Please design the holder for a washable foam filter. It keeps the foam pressed over the inlet of a parts washer's pump, and the user slides it up and out by hand to rinse it.

Take the centre of the inlet as datum. The inlet is a 66 mm square field of holes in a flat, upright steel face. The foam pad is 75.6 x 81.6 mm and 12 mm thick, and should be squeezed by about a third. Two fixed guides, 70 mm long, stand left and right of the inlet. Their lips lie 1.4 mm off the face, with free edges 86 mm apart, and there is 97 mm between the guides behind the lips. A stop on the face supports the holder's lower edge 51 mm below the datum.

The pump draws 200 L/h through the foam. The holder stands in water-based degreaser at up to 40 °C, with grit about, and is handled with greasy fingers. Yearly need: 20,000.

The holder has to squeeze the foam, pass the flow and slide between the guides. One drawn pan does all three. I press it from 0.8 mm DC01 steel, pierce it after the draw, and powder coat it against the degreaser.

The pocket is 8 mm deep, so with the brim on the face the 12 mm pad gives up 4 mm, a third. Inside it measures 76.4 x 82.4 mm, which leaves the pad 0.4 mm a side. The foam also pushes the brim out against the guides' lips and takes up the play there, which still leaves 3.4 mm of squeeze.

The brim is 96 mm wide, so each lip covers 5 mm of it. At 0.8 mm thick it has 0.6 mm of play under the lips, less the paint. It is 102 mm high, which centres the pad on the inlet when the lower edge stands on the stop. The body stands 8.8 mm proud and gives fingers something to grip.

There are 36 holes of 6 mm at 12 mm pitch, matching the inlet's field. They end 2.8 mm or more before the bends, so piercing leaves the corners alone.

CAD program (build123d, mm):

```python
"""Filter cover, lying on its front: with the brim on the face, the centre of the inlet is at (0, 0, 8.8), and the cover slides along y."""

from math import radians, tan
from build123d import *

THIN = 0.8
THIN_R = 2.4
FILTER_W = 78
FILTER_H = 84
FILTER_D = 8
FILTER_CORNER = 8
FILTER_BRIM = 9
FILTER_HOLE, FILTER_PITCH, FILTER_HOLES = 6, 12, (6, 6)


def pan(length, width, corner, depth, t, r, brim=None, brim_r=None, draft=0):
    """A drawn pan, open upward, with the outside of its floor on z = 0; brim is the outline of its flange."""
    with BuildPart() as shell:
        with BuildSketch():
            RectangleRounded(length, width, corner)
        extrude(amount=depth, taper=-draft)
        if brim:
            with BuildSketch(Plane.XY.offset(depth)):
                RectangleRounded(*brim)
            extrude(amount=-t)
        with BuildSketch(Plane.XY.offset(t)):
            RectangleRounded(length, width, corner)
            offset(amount=t * tan(radians(draft)) - t)
        extrude(amount=depth, taper=-draft, mode=Mode.SUBTRACT)
        level = lambda k: shell.faces().filter_by(Plane.XY).sort_by(Axis.Z)[k]
        fillet(level(1).edges(), r)
        fillet(level(0).edges(), r + t)
        if brim:
            fillet(level(2).inner_wires()[0].edges(), brim_r or r)
            fillet(level(3).inner_wires()[0].edges(), (brim_r or r) + t)
    return shell.part


def filter_pressing():
    return pan(FILTER_W, FILTER_H, FILTER_CORNER, FILTER_D + THIN, THIN, THIN_R, (FILTER_W + 2 * FILTER_BRIM, FILTER_H + 2 * FILTER_BRIM, FILTER_CORNER))


with BuildPart() as cover:
    add(filter_pressing())
    with GridLocations(FILTER_PITCH, FILTER_PITCH, *FILTER_HOLES):
        Hole(FILTER_HOLE / 2)

result = cover.part
```
